- Front plate of the drum that carries a laser cutter's tilting head. It seats the tilt reducer and limits the tilt. Datum: the tilt axis and the reducer's seat.
- Behind: an aluminium tube, 160 mm outside and 140 inside, which carries the plate.
- Reducer: its body, 90 in diameter, passes 50 back through the plate. Its flange is 115 in diameter and 9 thick, with six 5.5 holes on a 102 circle.
- Tilt arm: turns 21 in front of the seat. It is a bar that points sideways at rest, with straight edges 48 above and below the axis, out to 125.
- The arm works over 45° each way and must be stopped mechanically just beyond.
- The drive can push it against the stop with 1.9 N m x 100 x 0.7 = 133 N m.
- The reducer's axis must stay true, as the nozzle hangs 360 below it.
- One per machine, 100 machines a year.

Welding pulls a plate out of true, and this one seats the reducer that aims the nozzle. So it is laser-cut from 6061-T6 with stock on its face, welded to the drum, and only then faced to 18 mm, bored to 90, tapped and reamed.

- **Diameter, 176:** 8 mm more than the tube all round, a ledge for the weld.
- **Reducer:** six M5 threads on the 102 circle go right through.
- **Stops:** two reamed holes of 11.98 take pressed 12 mm dowel pins, long enough to reach the arm. They lie on a 144 circle, which clears the 115 flange by 8.5, at 96° either side of the arm's rest direction.
- **Stop angle:** the arm's edge touches a pin when the pin's centre is 48 + 6 = 54 from the arm's middle line. That is asin(54/72) = 48.6°, so the arm stops at 96 - 48.6 = 47.4°.
- **Stop force:** 133 N m / 0.0476 m = 2.8 kN.

The model, in CadQuery:

```python
"""Drum plate."""

import cadquery as cq

DRUM_D = 160
DRUM_PLATE_T = 18
SIDES = (-1, 1)  # below, above the arm, which points to +x at rest

WAVE_BODY = 90
WAVE_FLANGE = 102
TILT_STOP_SEAT = 11.98
TILT_STOPS = 144

plate = (
    cq.Workplane("XY")
    .workplane(offset=-DRUM_PLATE_T)
    .circle((DRUM_D + 16) / 2)
    .circle(WAVE_BODY / 2)
    .extrude(DRUM_PLATE_T)
)

flange_holes = (
    cq.Workplane("XY")
    .workplane(offset=-DRUM_PLATE_T)
    .polarArray(WAVE_FLANGE / 2, 0, 360, 6)
    .circle(5 / 2)
    .extrude(DRUM_PLATE_T)
)
plate = plate.cut(flange_holes)

for side in SIDES:
    seat = (
        cq.Workplane("XY")
        .workplane(offset=-DRUM_PLATE_T)
        .polarArray(TILT_STOPS / 2, side * 96, 360, 1)
        .circle(TILT_STOP_SEAT / 2)
        .extrude(DRUM_PLATE_T)
    )
    plate = plate.cut(seat)

result = plate
```
